- Forearm of a toy robot that is also the truck's front fender. 60,000 a year.
- Datum: wheel axle's axis; x outward from the forearm's inner face; mm. A 2 mm cover closes x = 0 to 2, held by screws.
- Wheel: 50.4 across, 20 wide, inner edge at x = 15.6, hollow and open inward. Hub face at 17.25. Headed steel axle of 3.0, tip at x = 3.85. Up to 25 N on the wheel.
- Elbow: a barrel 13 across, 11.8 wide, bore about 6.2, centred at x = 9.5, 38.5 behind and 10 above. It turns from -8 to 92°. A 6 × 1.5 O-ring on its outer side is squeezed to 1.15.
- Wrist: upright 2.5 pin at x = 6.4, 21 ahead. The hand's tongue is 11 thick, from 3.25 to 24.75 above, and turns 90°. A 2 × 1.5 O-ring sits on the pin, in a pocket open at the tongue's lower end.
- In the truck, a wing's edge about 37.5 above the axle bears on the top.

The wheel fills most of the space, so the shell is a quarter round of radius 38 over it, with 1.8 mm between tyre and arch. A square nose holds the wrist, and a lobe behind holds the elbow.

A round plate of radius 22 enters the tyre's open side by 1.4 and hides its hollow. From it a boss runs inward and grips the axle in a 2.96 bore over 13 mm. With 25 N at the tread's middle, 8.6 outside the plate, the moment is 215 N mm, so the boss's inner and outer ends see about 16 and 41 N.

The elbow turns on a moulded spigot of 6.0. A screw through the cover goes into its end, and a shoulder behind it squeezes the O-ring. The notches for arm and hand have edges that serve as stops.

It is moulded in ABS, drawn along the axle. Panel lines and wrist bore lie across that direction and need slides. A shelf under the hand's tongue shuts in the ring there.

The model, in CadQuery:

```python
"""Left fender."""

import math
import cadquery as cq

WALL = 1.7
DRAFT, RIB_DRAFT = 1.0, 0.6
CORNER_R = 0.9
LINE_W, LINE_DEPTH, DOT_D = 0.7, 0.35, 1.7  # moulded panel lines
PILOT_D = 1.9
CLEAR_D = 2.6
PIN_SEAT = 2.46
AXLE_SEAT = 2.96
RING_GAP = 1.15
ELBOW = (9.5, 38.5, 10)  # in the forearm, whose origin is on the axle at its inner face
WRIST = (6.4, -21)
ELBOW_RANGE = (-8, 92)
ELBOW_EYE = (6.5, 11.8)
ELBOW_SPIGOT_D = 6
ELBOW_SHOULDER_D = 9
ELBOW_NOTCH = (-6.8, 6.4)  # its edges lie so far beside the upper arm's axis at the ends of the range
FENDER_NOSE = -27.5
FENDER_BOTTOM = -4
FENDER_LIP = 12
FENDER_SECTION = [(38, 2), (37.55, 26), (36, 30), (32.5, 33)]  # radius, x
NOSE_RAMP, PLATE_X, PLATE_R, LOBE_R, LOBE_X, COVER_T = [(26.5, -27.5), (33, -12.5)], 15, 22, 9.6, 22.5, 2
NOSE_SCREW, NOSE_WELL_D, NOSE_WELL_X = (-17, 30), 9, 23
WRIST_NOTCH = (12, 3, 25)
FENDER_LINES = [[(19, -21), (19, -8), (16, -4), (16, 8)], [(12, -15), (12, -8), (9, -4)], [(5, -14), (5, 2), (8, 6), (8, 16)], [(22, -2), (22, 14)], [(12.5, 2), (12.5, 20)]]
ARCH_LINE_R, NOSE_PANEL = 30.2, [[(14.5, 16), (22, 16), (22, 24), (14.5, 25)], [(14.5, 20), (22, 20)]]
PLATE_HOLES, PLATE_HOLE_D, PLATE_HOLE_R, PLATE_HOLE_STEP = 4, 3, 16, 33  # in the wheel plate: count, size, radius and degrees apart
AXLE_BOSS = (3.8, 6)  # x of its end, diameter
ARCH_GAP = 1.8
ARM_WHEEL = (25.2, 20, 17.2, 15.6)


def slope(degrees):
    return math.tan(math.radians(degrees))


def span(u0, u1, v0, v1):
    return [(u0, v0), (u1, v0), (u1, v1), (u0, v1)]


def grown(points, by):
    """The corners of a counterclockwise outline after all its sides move out by a distance."""
    corners = []
    for p, q, r in zip(points[-1:] + points[:-1], points, points[1:] + points[:1]):
        a = math.atan2(q[1] - p[1], q[0] - p[0])
        b = math.atan2(r[1] - q[1], r[0] - q[0])
        reach, way = by / math.cos((b - a) / 2), (a + b - math.pi) / 2
        corners.append((q[0] + reach * math.cos(way), q[1] + reach * math.sin(way)))
    return corners


def traces(lines, dots=True):
    """Fine lines along the given points, each with a dot at its end."""
    sketch = cq.Sketch()
    for line in lines:
        for a, b in zip(line, line[1:]):
            angle = math.degrees(math.atan2(b[1] - a[1], b[0] - a[0]))
            sketch = sketch.push([((a[0] + b[0]) / 2, (a[1] + b[1]) / 2)]).rect(math.dist(a, b) + LINE_W / 2, LINE_W, angle)
        if dots:
            sketch = sketch.push([line[-1]]).circle(DOT_D / 2)
    return sketch.clean()


def pad(points, start, end, lean):
    """A (y, z) outline extruded along x; its sides lean in by the draft from start to end."""
    base = [cq.Vector(start, y, z) for y, z in points]
    tip = [cq.Vector(end, y, z) for y, z in grown(points, -abs(end - start) * slope(lean))]
    sides = [[base[i - 1], base[i], tip[i], tip[i - 1]] for i in range(len(points))]
    faces = [cq.Face.makeFromWires(cq.Wire.makePolygon(corners, close=True)) for corners in [base, tip, *sides]]
    return cq.Workplane(obj=cq.Solid.makeSolid(cq.Shell.makeShell(faces)))


def post(at, start, end, d, lean=0):
    """A round boss or hole along x, d across at its start."""
    origin, way, length = cq.Vector(start, *at), cq.Vector(end - start, 0, 0), abs(end - start)
    if lean:
        return cq.Workplane(obj=cq.Solid.makeCone(d / 2, d / 2 - length * slope(lean), length, origin, way))
    return cq.Workplane(obj=cq.Solid.makeCylinder(d / 2, length, origin, way))


def touches(shape, at):
    return any(solid.isInside(at, 0.01) for solid in shape.val().Solids())


def round_inside(piece, radius, keep, longer=0):
    """Rounds the sharp inside corners of the piece that are longer than a given length, and whose middle passes the test."""
    solid = piece.solids().val()
    corners = []
    for edge in solid.Edges():
        faces = edge.ancestors(solid, "Face").Faces()
        if len(faces) == 2 and edge.Length() > longer and keep(middle := edge.positionAt(0.5)):
            a, b = (face.normalAt(middle) for face in faces)
            if math.degrees(a.getAngle(b)) > 40 and solid.isInside(middle + (a - b) * 0.02):
                corners.append(edge)
    return piece.newObject(corners).fillet(radius)


def pilot(at, mouth, depth, lean=RIB_DRAFT, d=PILOT_D):
    """The cored hole for a thread-forming screw, with its lead-in."""
    r = d / 2
    profile = [(-0.05, 0), (-0.05, r + 0.35), (0.4, r), (depth, r - depth * slope(lean)), (depth, 0)]
    return cq.Workplane("XZ", origin=(mouth, *at)).polyline(profile).close().revolve(360, (0, 0), (1, 0))


def sector(start, end, r0, r1, x0, x1):
    """Part of a ring between two angles."""
    def spot(r, angle):
        return r * math.cos(math.radians(angle)), r * math.sin(math.radians(angle))

    middle = (start + end) / 2
    return (
        cq.Workplane("YZ", origin=(x0, 0, 0))
        .moveTo(*spot(r0, start))
        .lineTo(*spot(r1, start))
        .threePointArc(spot(r1, middle), spot(r1, end))
        .lineTo(*spot(r0, end))
        .threePointArc(spot(r0, middle), spot(r0, start))
        .close()
        .extrude(x1 - x0)
    )


def fender_body(inset=0):
    """The forearm's solid form: a quarter round over the wheel, a square nose, and a lobe at the elbow."""
    section = grown([(-inset, -10), (FENDER_SECTION[0][0] + 0.23, -10), *FENDER_SECTION[1:], (-inset, FENDER_SECTION[-1][1])], -inset)
    plane = cq.Plane((0, 0, 0), (0, 0, 1), (0, 1, 0))
    body = (
        cq.Workplane(plane).polyline(section).close().revolve(110, (0, 0), (0, -1))
        .union(cq.Workplane(plane).polyline(section).close().extrude(-30))
        .union(cq.Workplane("XY").box(24, 50, 15, centered=False).translate((-4, -30, -10)))
    )
    (xa, ya), (xb, yb) = NOSE_RAMP
    ridge = PLATE_X - WALL / 2
    # the planes that trim it: a point, the way out, and how far the plane moves that way
    ends = [
        ((COVER_T, FENDER_NOSE, 0), (slope(DRAFT), -1, 0), -inset),
        ((xa, ya, 0), (yb - ya, xa - xb, 0), -inset),
        ((ridge, 0, FENDER_BOTTOM), (slope(DRAFT), 0, -1), -inset),
        ((COVER_T, 0, 0), (-1, 0, 0), inset),
    ]
    if not inset:
        ends.append(((ridge, 0, FENDER_BOTTOM), (-slope(DRAFT), 0, -1), 0))
    for point, out, move in ends:
        body = body.cut(cq.Workplane(cq.Plane(point, normal=out)).workplane(offset=move).rect(200, 200).extrude(100))
    return body.union(post(ELBOW[1:], COVER_T - inset, LOBE_X - inset, 2 * (LOBE_R - inset), DRAFT))


def wheel_well(grow=0):
    r = ARM_WHEEL[0] + ARCH_GAP + grow
    return post((0, 0), PLATE_X - grow, 50, 2 * r, -DRAFT).union(pad(span(-40, 0, -40, FENDER_LIP + 3.4 * grow), PLATE_X - grow, 50, -DRAFT))


def fender_notches():
    """The gaps for the hand's tongue and for the upper arm's sweep; their edges are the stops."""
    x, z0, z1 = WRIST_NOTCH
    edges = []
    for angle, aside in zip(ELBOW_RANGE, ELBOW_NOTCH):
        s, c = math.sin(math.radians(angle)), math.cos(math.radians(angle))
        edges.append([(ELBOW[1] + c * aside + s * k, ELBOW[2] - s * aside + c * k) for k in (0, 30)])
    sweep = [edges[1][0], edges[1][1], (ELBOW[1] + 30, ELBOW[2] + 30), edges[0][1], edges[0][0]]
    depth = LOBE_X - WALL - 1
    return (
        pad(span(FENDER_NOSE - 3, FENDER_NOSE + 3, z0, z1), x, -1, -DRAFT),
        pad(sweep, depth, -1, -RIB_DRAFT).union(pad(span(26.5, 32, 16, 22), depth, -1, -RIB_DRAFT)),
    )


def nose_well(grow=0):
    return post(NOSE_SCREW, NOSE_WELL_X - grow, 50, NOSE_WELL_D + 2 * grow, -DRAFT)


def wrist_bore():
    return cq.Workplane("XY", origin=(*WRIST, -40)).circle(PIN_SEAT / 2).extrude(100)


def fender_room():
    body = fender_body(WALL)
    riser = post((0, 0), PLATE_X - 3, PLATE_X + 0.3, 2 * (PLATE_R - WALL), DRAFT).intersect(body)
    return body.cut(wheel_well(WALL)).cut(nose_well(1.4)).union(riser)


def elbow_faces():
    """The cover's seat, which the eye runs on and the spigot is screwed to, and the shoulder behind the friction ring."""
    return ELBOW[0] - ELBOW_EYE[1] / 2 - 0.02, ELBOW[0] + ELBOW_EYE[1] / 2 + RING_GAP


def make_left_fender():
    body = fender_body()
    fender = body.cut(wheel_well())
    fender = round_inside(fender, CORNER_R, lambda c: abs(c.x - PLATE_X) < 0.01)
    # the plate that closes the tyre's open side stands on a riser
    riser = post((0, 0), PLATE_X - 0.5, PLATE_X + 1, 2 * PLATE_R).intersect(body)
    fender = fender.union(post((0, 0), PLATE_X + 0.3, PLATE_X + 0.3 + WALL, 2 * PLATE_R).union(riser))
    # a shelf under the hand's tongue shuts its friction ring in
    shelf = pad(span(FENDER_NOSE, WRIST[1] + 4, WRIST_NOTCH[1] - WALL, WRIST_NOTCH[1] + 0.1), PLATE_X + 1, COVER_T + 0.2, RIB_DRAFT)
    room, (wrist, sweep) = fender_room(), fender_notches()
    fender = fender.cut(room.cut(shelf))
    fender = fender.cut(nose_well()).cut(post(NOSE_SCREW, 15, 30, CLEAR_D)).cut(wrist).cut(sweep)
    fender = round_inside(fender, CORNER_R, lambda c: touches(room, c) and not touches(wrist, c) and (c.y > 0 or c.x < NOSE_WELL_X - 2), longer=5)
    # axle boss, and the elbow's spigot on its shoulder
    fender = fender.union(post((0, 0), AXLE_BOSS[0], PLATE_X + 1, AXLE_BOSS[1], -DRAFT))
    fender = fender.cut(post((0, 0), 0, 20, AXLE_SEAT))
    seat, shoulder = elbow_faces()
    fender = fender.union(post(ELBOW[1:], shoulder, 40, ELBOW_SHOULDER_D, -DRAFT).intersect(fender_body(WALL / 2)))
    fender = fender.union(post(ELBOW[1:], shoulder, seat, ELBOW_SPIGOT_D, RIB_DRAFT))
    fender = fender.cut(pilot(ELBOW[1:], seat, 17))
    fender = fender.cut(wrist_bore())
    # holes in the wheel plate, the groove round the arch, the circuit lines on top and the nose's panel
    fan = PLATE_HOLE_STEP * (PLATE_HOLES - 1)
    fender = fender.cut(
        cq.Workplane("YZ", origin=(PLATE_X, 0, 0))
        .polarArray(PLATE_HOLE_R, -90 - fan / 2, fan, PLATE_HOLES)
        .circle(PLATE_HOLE_D / 2)
        .extrude(2 * WALL, both=True)
    )
    fender = fender.cut(sector(-4, 105, ARCH_LINE_R, ARCH_LINE_R + LINE_W, FENDER_SECTION[-1][1] - LINE_DEPTH, 40))
    core = fender_body(LINE_DEPTH)
    fender = fender.cut(cq.Workplane("XY", origin=(0, 0, 28)).placeSketch(traces(FENDER_LINES)).extrude(17).cut(core))
    fender = fender.cut(cq.Workplane("XZ", origin=(0, -30, 0)).placeSketch(traces(NOSE_PANEL, False)).extrude(-10).cut(core))
    return fender


result = make_left_fender()
```
